A robot's two batteries travel in a drawer that slides in from the back. This part carries and guides the drawer above the base plate. x runs lengthwise from the plate's middle, backward positive.
- The plate is flat steel and can be drilled to suit.
- The drawer is 138 mm wide and 448 mm long. Its flat underside must lie 52 mm above the plate. Loaded, it weighs about 25 kg.
- Two M6 nuts, 11 mm across, stick out 4 mm below the drawer on its centre line, at x = ±210 when it is home.
- The drawer must find its way in blind, run straight, and stop when home. Driving pushes it lengthwise with about 50 N. Once it is home, two M5 screws, put in from behind, hold its back wall to brackets on the frame.
- Beyond x = ±210, feet of other parts stand on the plate as near as 53 mm to the centre line. Near x = 0, moving parts come within 67 mm of it on both sides.
- Ten a year, serviced on site.

The drawer's own nuts can do the guiding, once a third is added, so the bed needs no rails. It is a hat-shaped bend in 3 mm aluminium sheet: a 92 mm wide top at the required height, two upright legs and two feet. The legs carry the weight straight down to the plate.

A 12 mm slot runs along the top and is open at the back. The 11 mm nuts run in it with 0.5 mm on each side. Its mouth widens to about 23 mm, so the first nut finds it blind. The closed end lies round the front nut's place at x = -210, and stops the drawer when it is home. It takes the push forward only; the push backward goes into the screws in the drawer's back wall.

Two nuts alone don't keep the drawer straight on its way. The rear nut enters the slot only in the last 14 mm, and until then the drawer can swing about the front one. So the drawer's designer is asked for a third nut of the same kind, pressed into the drawer's floor on the centre line at x = -60. The slot has room for it. The drawer must get this nut before the bed is made; until then, the need to run straight isn't met. Over the last 270 mm, two nuts 150 mm apart then hold it within 0.4°, and the rear nut meets the mouth at most 2.3 mm off centre, where 5.8 mm is allowed. For the 150 mm before that, only the front nut guides, and the drawer is steered by hand: the third nut finds the mouth if the drawer is within 2° of straight, which is 15 mm either way at its back wall.

The top runs from x = -255 to 218 and supports nearly the whole drawer. The feet, 130 mm wide over both, would meet the neighbours' feet out there, so they end at x = ±190, and the legs are cut 12 mm short beyond that. Four M5 screws at x = ±150 hold the feet to the plate.

The model, in build123d:

```python
"""Battery bed. A hat on the base plate, standing on z = 0. Its slot guides the nuts under the drawer, and its closed end stops the drawer.
BASE_Z and BED_TOP count from the floor, not from the plate."""

from build123d import *

BASE_Z = 32
BASE_T = 6
BASE_TOP = BASE_Z + BASE_T
BED_T, BED_TOP, BED_W, BED_FOOT_W, BED_ENDS, BED_FOOT_L, BED_SLOT, BED_SCREWS = 3, 90, 92, 130, (-255, 218), 380, 12, (300, 114)
TIE_X = 210
CLEAR = {3: 3.4, 4: 4.5, 5: 5.5, 6: 6.6}


def corners(length, width):
    """The points of a rectangular pattern about the origin; two of them if it has no width."""
    return [(sx * length / 2, sy * width / 2) for sx, sy in ((1, 1), (-1, 1), (-1, -1), (1, -1))[:4 if width else 2]]


def folded(points, thickness):
    """The section of a bent sheet along a middle line; bends have an inner radius of one thickness."""
    with BuildSketch() as section:
        with BuildLine():
            FilletPolyline(*points, radius=1.5 * thickness)
        trace(line_width=thickness)
    return section.sketch


ON_FLOOR = (Align.CENTER, Align.CENTER, Align.MIN)

leg, foot, low, high = (BED_W - BED_T) / 2, BED_FOOT_W / 2, BED_T / 2, BED_TOP - BASE_TOP - BED_T / 2
front, back = BED_ENDS
with BuildPart() as bed:
    extrude(Plane.YZ.offset(front) * folded([(-foot, low), (-leg, low), (-leg, high), (leg, high), (leg, low), (foot, low)], BED_T), amount=back - front, dir=(1, 0, 0))
    with GridLocations(2 * BED_FOOT_L, 0, 2, 1):  # the feet stop short of the neighbours' feet
        Box(BED_FOOT_L, BED_FOOT_W, 4 * BED_T, align=ON_FLOOR, mode=Mode.SUBTRACT)
    with BuildSketch():
        SlotCenterPoint((back, 0), (-TIE_X, 0), BED_SLOT)
        with Locations((back, 0)):
            Rectangle(BED_SLOT + 4, BED_SLOT + 4, rotation=45)
        with Locations(corners(*BED_SCREWS)):
            Circle(CLEAR[5] / 2)
    extrude(amount=BED_TOP, mode=Mode.SUBTRACT)

result = bed.part
```
